This part is screwed to the wall, and a 2.9 kg clock hangs on it. Datum: the wall surface, at the centre of the fixing pattern.

- Wall: four 5 mm screws on a 64 mm square. The fitter needs at least 1 mm of height adjustment each way.
- Clock base: a tray over the part, 106 mm square inside at its mouth and 104.9 mm at its floor. The floor must come to rest 10.5 mm off the wall.
- Four set screws in the tray point inward, up and down, at 25 mm either side of centre and 7 mm off the wall. Their shoulders bear 43.5 mm above and below centre. Beyond each shoulder is a dog, 2.5 mm across and 2.25 mm long. The upper two hook on first; the lower two are driven afterwards.
- Inside the tray, bolt heads on a 32 mm square come to 4 mm off the wall.

Load: 114 N down, 255 mm out. Dry indoor use. 10,000 a year.

The load makes 29 N m at the wall. The set screws need two faces 87 mm apart that stand out square from the wall, so the part is a channel: 2 mm DC01 steel, pierced and bent in a progressive die, then zinc plated.

The legs are 10.5 mm high and their tips carry the tray's floor. With 85 mm between the upper slots and the lower tips, each upper dog pulls 29 / 0.085 / 2 = 170 N. Above each slot 2.1 mm of leg remains. As a 6 mm beam with fixed ends it sees 170 x 6 / 8 / 1.47 = 87 MPa, below the 140 MPa at which the softest DC01 yields.

The dog slots are 6 x 2.8 mm: free sideways, with 0.3 mm of play off the wall. The wall slots are 8.5 x 5.5 mm and upright, which gives ±1.75 mm of height adjustment. At 102 mm wide the plate clears the tray by about 1.5 mm a side. It is symmetrical, so it cannot go up the wrong way.

The model, in CadQuery:

```python
"""Wall plate. Channel, the same either way up; the dogs of the cover's grub screws enter the slots of its legs."""

import cadquery as cq

COVER_H = 13
COVER_T = 3
WALL_GAP = 0.5
GRUB_PITCH, GRUB_Z = 50, 6.5  # two in the cover's underside; two more in its top
PLATE_W, PLATE_H, PLATE_T, PLATE_BEND, PLATE_HOLE, DOG_SLOT_L, DOG_SLOT_W = 102, 87, 2, 1, 45, 6, 2.8
WALL_PITCH, WALL_HOLE, WALL_SLOT = 64, 5.5, 8.5
FLOOR_Z = COVER_H - COVER_T
PLATE_LEG, DOG_Z = WALL_GAP + FLOOR_Z, WALL_GAP + GRUB_Z


def channel(span, leg, t, bend):
    """Section of a folded U, with its back on the x axis."""
    x, r = span / 2, bend + t
    return (
        cq.Workplane("YZ")
        .moveTo(-x, leg)
        .lineTo(-x, r)
        .tangentArcPoint((-x + r, 0), relative=False)
        .lineTo(x - r, 0)
        .tangentArcPoint((x, r), relative=False)
        .lineTo(x, leg)
        .lineTo(x - t, leg)
        .lineTo(x - t, r)
        .tangentArcPoint((x - r, t), relative=False)
        .lineTo(-x + r, t)
        .tangentArcPoint((-x + t, r), relative=False)
        .lineTo(-x + t, leg)
        .close()
    )


plate = channel(PLATE_H, PLATE_LEG, PLATE_T, PLATE_BEND).extrude(PLATE_W / 2, both=True)

wall_slots = (  # wall screws of 5
    cq.Workplane("XY")
    .rarray(WALL_PITCH, WALL_PITCH, 2, 2)
    .slot2D(WALL_SLOT, WALL_HOLE, 90)
    .extrude(PLATE_T)
)
dog_slots = (
    cq.Workplane("XZ")
    .pushPoints([(-GRUB_PITCH / 2, DOG_Z), (GRUB_PITCH / 2, DOG_Z)])
    .slot2D(DOG_SLOT_L, DOG_SLOT_W)
    .extrude(PLATE_H, both=True)
)
centre_hole = cq.Workplane("XY").circle(PLATE_HOLE / 2).extrude(PLATE_T)

result = plate.cut(wall_slots).cut(dog_slots).cut(centre_hole)
```
